This pinion turns at about 60 rpm and swings a turntable through half a turn and back, at about 10 rpm. Heights are from the shoulder on the gearbox shaft, upward.

- Shaft: 25 mm diameter, 43 long, with a key 8 wide that stands 3 proud, and an M8 thread in its end. A washer 28 across and 3 thick goes under the screw.
- Mating gear: 110 teeth, module 3, 20°, from 36.5 to 56 high, centre distance 192.
- The turntable's deck passes over at 56; nothing may touch it.
- Torque at the pinion: 49 N m rated, 90 N m peak, both ways.

The teeth are brushed with grease at service. Yearly need: 300.

The centre distance gives 2 × 192/3 − 110 = 18 teeth. With so few, each tooth works six times as often as one on the gear, so I choose 16MnCr5, turned, hobbed and case hardened, with the bore ground afterwards.

The gear sits high on a short shaft. The pinion is therefore 54 mm long: a plain 44 mm hub below and 19.5 mm of teeth on top. The hub is smaller than the 46.5 mm root circle, so the hob runs out freely. The end stays 2 mm under the deck and 17.5 mm of tooth engages. At peak, 90/0.027 = 3.3 kN gives 3,330/(17.5 × 3 × 0.308) = 206 MPa at the root, modest for this steel.

The bore opens to 30 mm at 43.5 mm, half a millimetre past the shaft's end. The washer thus clamps the pinion against the shoulder, not the shaft. Over the keyway 6.2 mm of hub remains.

The model, in CadQuery:

```python
"""Beam pinion."""

import math
import cadquery as cq

LEAD = 0.5
KEY_W, KEY_OVER = 8, 3  # DIN 6885: width, height over the shaft
KEY_ROOM = 0.3  # over a key

GEARBOX_SHAFT = 25
GEARBOX_REACH = 55  # flange to the shaft's end
GEARBOX_COLLAR = 12
SLEW_B = 35
BEAM_MODULE = 3
BEAM_PINION_Z = 18
BACKLASH = 0.05  # of the module, on each gear
CAB_TOP = 410
TOP_T = 12
SPACER_T = 4
SLEW_Z = CAB_TOP + SPACER_T
GEAR_T = 19.5
GEAR_RECESS = 2.5
DECK_Z = SLEW_Z + SLEW_B - GEAR_RECESS + GEAR_T


def polar(r, angle):
    return r * math.cos(math.radians(angle)), r * math.sin(math.radians(angle))


def toothed(module, teeth):
    """The outline of a hobbed spur gear, 20 degrees, with a gap on +X."""
    r, alpha, tip = module * teeth / 2, math.radians(20), 0.3 * module
    base, top = r * math.cos(alpha), r + module
    half = (math.pi / 2 + BACKLASH) * module / 2  # half a gap on the pitch circle
    drop = 1.25 * module - tip  # the centre of the hob's corner, under the pitch line and from the gap's middle
    aside = half - drop * math.tan(alpha) - tip / math.cos(alpha)
    flank = []
    for lean in (0, 35, 55, 66):  # the root, as the hob's corner rolls through it
        t = math.radians(lean)
        x, y = r - drop - tip * math.cos(t), drop * math.tan(t) + tip * math.sin(t)
        flank.append((math.hypot(x, y), math.atan2(y, x) + (aside - drop * math.tan(t)) / r))
    start = max(flank[-1][0], base) + 0.2 * module
    for k in range(4):  # the involute
        at = start + (top - start) * k / 3
        press = math.acos(base / at)
        flank.append((at, half / r - math.tan(alpha) + alpha + math.tan(press) - press))
    step = 360 / teeth
    outline = cq.Workplane("XY")
    for k in range(teeth):
        rise = [polar(at, k * step + math.degrees(a)) for at, a in flank]
        fall = [polar(at, (k + 1) * step - math.degrees(a)) for at, a in flank[::-1]]
        outline = outline.lineTo(*rise[0]) if k else outline.moveTo(*rise[0])
        outline = (
            outline.spline(rise[1:], includeCurrent=True)
            .threePointArc(polar(top, (k + 0.5) * step), fall[0])
            .spline(fall[1:], includeCurrent=True)
        )
    return outline.close()


def tip_d(module, teeth):
    return module * (teeth + 2)


BEAM_PINION_HUB = GEARBOX_REACH - GEARBOX_COLLAR + 0.5
BEAM_PINION_L = DECK_Z - 2 - (CAB_TOP - TOP_T + GEARBOX_COLLAR)  # it ends just under the deck

hub_r = 44 / 2
tip_r = tip_d(BEAM_MODULE, BEAM_PINION_Z) / 2
shaft_r = GEARBOX_SHAFT / 2
bore_r = 30 / 2
gear_z = BEAM_PINION_L - GEAR_T

blank = (
    cq.Workplane("XZ")
    .polyline([
        (hub_r - LEAD, 0),
        (hub_r, LEAD),
        (hub_r, gear_z),
        (tip_r - LEAD, gear_z),
        (tip_r, gear_z + LEAD),
        (tip_r, BEAM_PINION_L - LEAD),
        (tip_r - LEAD, BEAM_PINION_L),
        (bore_r + LEAD, BEAM_PINION_L),
        (bore_r, BEAM_PINION_L - LEAD),
        (bore_r, BEAM_PINION_HUB),
        (shaft_r + LEAD, BEAM_PINION_HUB),
        (shaft_r, BEAM_PINION_HUB - LEAD),
        (shaft_r, LEAD),
        (shaft_r + LEAD, 0),
    ])
    .close()
    .revolve(360, (0, 0, 0), (0, 1, 0))
)

keyway = cq.Workplane("XY").box(
    shaft_r + KEY_OVER + KEY_ROOM, KEY_W, 100, centered=(False, True, False)
)

result = blank.intersect(toothed(BEAM_MODULE, BEAM_PINION_Z).extrude(100)).cut(keyway)
```
